Lower end of a motor-driven leg, outdoors: it links the drive tube to a universal joint and lets the cables in. Heights run up the leg from the joint pin's axis.

- **Pin:** runs in two needle cups, 10 × 9 mm, inner ends 19.4 mm apart. Cross and washers fill 19 mm; the cross reaches 5 mm above the pin and swings 8° each way.
- **Rubber boot:** 9 mm cuff on a 49 mm round, ending at height 15.5 mm.
- **Drive tube:** its end face, with an O-ring of 46 mm bore, lies at height 37 mm and is 50.85 mm across. Four M3 screws come down on radius 20.5 mm, 60° either side of the pin's axis, and reach 8.5 mm below the face.
- **Motor:** 26 mm across, hangs down to height 31 mm, with plugs below it. A 7 mm wire duct meets the face at radius 17.8 mm, opposite the cables.
- **Cables:** two M10 × 1 glands, 12 mm across flats, side by side.
- Air must pass between boot and leg.
- Load 900 N, push or pull; 150 a year.

Most of the yoke is round, so I turn it from C45 and then mill the fork. Nickel plating protects the part that stands in the rain.

The fork's floor lies 6.5 mm above the pin, which leaves the cross 1.5 mm to swing. The ears are 16 mm wide and 9.5 mm thick, with cup seats reamed in line to 9.98 mm.

Above a 4 mm floor, a 34 mm cavity leaves 20.5 mm below the motor for plugs and wires. A 4 mm hole in the floor lets the boot breathe.

A 60 mm collar gives the glands their metal. Both stand on one open flat, 21 mm apart, so a socket fits over either. They rise 30° towards the tube.

A rim 1 mm high with a 51 mm bore centres the tube. The M3 threads are 9.5 mm deep, 1 mm more than the screws reach.

The model, in build123d:

```python
"""Yoke. Here z runs up the leg from the foot below the joint, so the joint pin's axis, the brief's zero, lies at z = 24."""

from build123d import *

PITCH = {2: 0.4, 2.5: 0.45, 3: 0.5, 4: 0.7, 5: 0.8, 8: 1.25}  # coarse threads
FINE = 1  # pitch of all larger threads
VENT_D = 4
SHIELD_T = 2
SEAT_D, SEAT_L = 49, 10  # under the rubber cuffs
EAR_W, EAR_T, EAR_H, EAR_GAP, PIN_UP = 16, 9.5, 14.5, 19, 6.5  # forks
PIN_OFFSET = 7.5
CUP_D = 10
CUP_LEAD = 10.6
CUP_SEAT = CUP_D - 0.02
FOOT_PIN = SEAT_L + PIN_UP
STRUT_PIN = FOOT_PIN + PIN_OFFSET
FORK_FLOOR = STRUT_PIN + PIN_UP
COLLAR_D, COLLAR_Z, COLLAR_TOP = 60, 39.5, 62
NECK_D, NECK_Z = 51, 61
CAVITY_D, CAVITY_Z = 34, 34.5  # room for the wires
GLAND_M, GLAND_AT, GLAND_TILT, GLAND_TAP, GLAND_DRILL = 10, (24, 10.5, 48), 30, 8, 19
GLAND_H = 18
GLAND_ROOM = 9.5  # both stand on one open flat, with this much room for a socket above their axes
TIE_M = 3
TIE_R = 20.5
TIE_ANGLES = (60, 120, 240, 300)
TIE_TAP = 9.5
DUCT_D = 7
DUCT_R = 17.8
DUCT_Z = 53
UP = (Align.CENTER, Align.CENTER, Align.MIN)
DOWN = (Align.CENTER, Align.CENTER, Align.MAX)
OVER = Rot(X=180)


def steps(z, *lengths):
    """Outline (radius, height) of a stepped round from z: each length is (diameter, where it ends)."""
    points = []
    for d, end in lengths:
        points += [(d / 2, z), (d / 2, end)]
        z = end
    return points


def section(outside, inside=None):
    """Half section between two rising outlines."""
    inside = inside or [(0, outside[0][1]), (0, outside[-1][1])]
    with BuildSketch(Plane.XZ) as half:
        Polygon(*outside, *inside[::-1], align=None)
    return half.sketch


def polar(r, angles, z=0):
    return [Rot(Z=a) * Pos(r, 0, z) for a in angles]


def radial(r, angle, z):
    """A place on a round face, its z pointing outward."""
    return Rot(Z=angle) * Pos(r, 0, z) * Rot(Y=90)


def tap_drill(m):
    return round(m - PITCH.get(m, FINE), 2 if m < 3 else 1)


def drill_depth(m, thread):
    return thread + 2 * PITCH.get(m, FINE)


def tapped(m, thread, drilled=None):
    Cylinder(m / 2, thread, align=DOWN, mode=Mode.SUBTRACT)
    Cylinder(tap_drill(m) / 2, drilled or drill_depth(m, thread), align=DOWN, mode=Mode.SUBTRACT)


def countersink(d):
    Cone(d / 2 - SHIELD_T, d / 2 + SHIELD_T, 2 * SHIELD_T, mode=Mode.SUBTRACT)


def fork(floor):
    """Two ears on a floor, with the needle cups' seats in line along its y."""
    with BuildPart() as ears:
        with GridLocations(0, EAR_GAP + EAR_T, 1, 2):
            Box(EAR_W, EAR_T, EAR_H, align=UP)
        with Locations(Pos(Z=PIN_UP) * Rot(X=90)):
            Hole(CUP_SEAT / 2)
        with Locations([radial(EAR_GAP / 2 + EAR_T, a, PIN_UP) for a in (90, 270)]):
            countersink(CUP_LEAD)
    return floor * ears.part


GLANDS = [Pos(GLAND_AT[0], side * GLAND_AT[1], GLAND_AT[2]) * Rot(Y=90 - GLAND_TILT) for side in (-1, 1)]
YOKE_OUT = steps(FORK_FLOOR, (SEAT_D, COLLAR_Z)) + [(COLLAR_D / 2 - 2, COLLAR_Z), (COLLAR_D / 2, COLLAR_Z + 1.5), (COLLAR_D / 2, COLLAR_TOP - 3), (COLLAR_D / 2 - 2.5, COLLAR_TOP)]
YOKE_IN = steps(FORK_FLOOR, (VENT_D, CAVITY_Z), (CAVITY_D, NECK_Z), (NECK_D, COLLAR_TOP))

with BuildPart() as yoke:
    revolve(section(YOKE_OUT, YOKE_IN), Axis.Z)
    add(fork(Pos(Z=FORK_FLOOR) * OVER * Rot(Z=90)))
    with Locations(polar(TIE_R, TIE_ANGLES, NECK_Z)):
        tapped(TIE_M, TIE_TAP)
    with Locations((-DUCT_R, 0, DUCT_Z)):  # meets the tube's duct
        Cylinder(DUCT_D / 2, NECK_Z - DUCT_Z, align=UP, mode=Mode.SUBTRACT)
    with Locations(GLANDS[0] * Pos(-GLAND_ROOM, GLAND_AT[1])):
        Box(COLLAR_D, COLLAR_D, GLAND_H, align=(Align.MIN, Align.CENTER, Align.MIN), mode=Mode.SUBTRACT)
    with Locations(GLANDS):
        tapped(GLAND_M, GLAND_TAP, GLAND_DRILL)

result = yoke.part
```
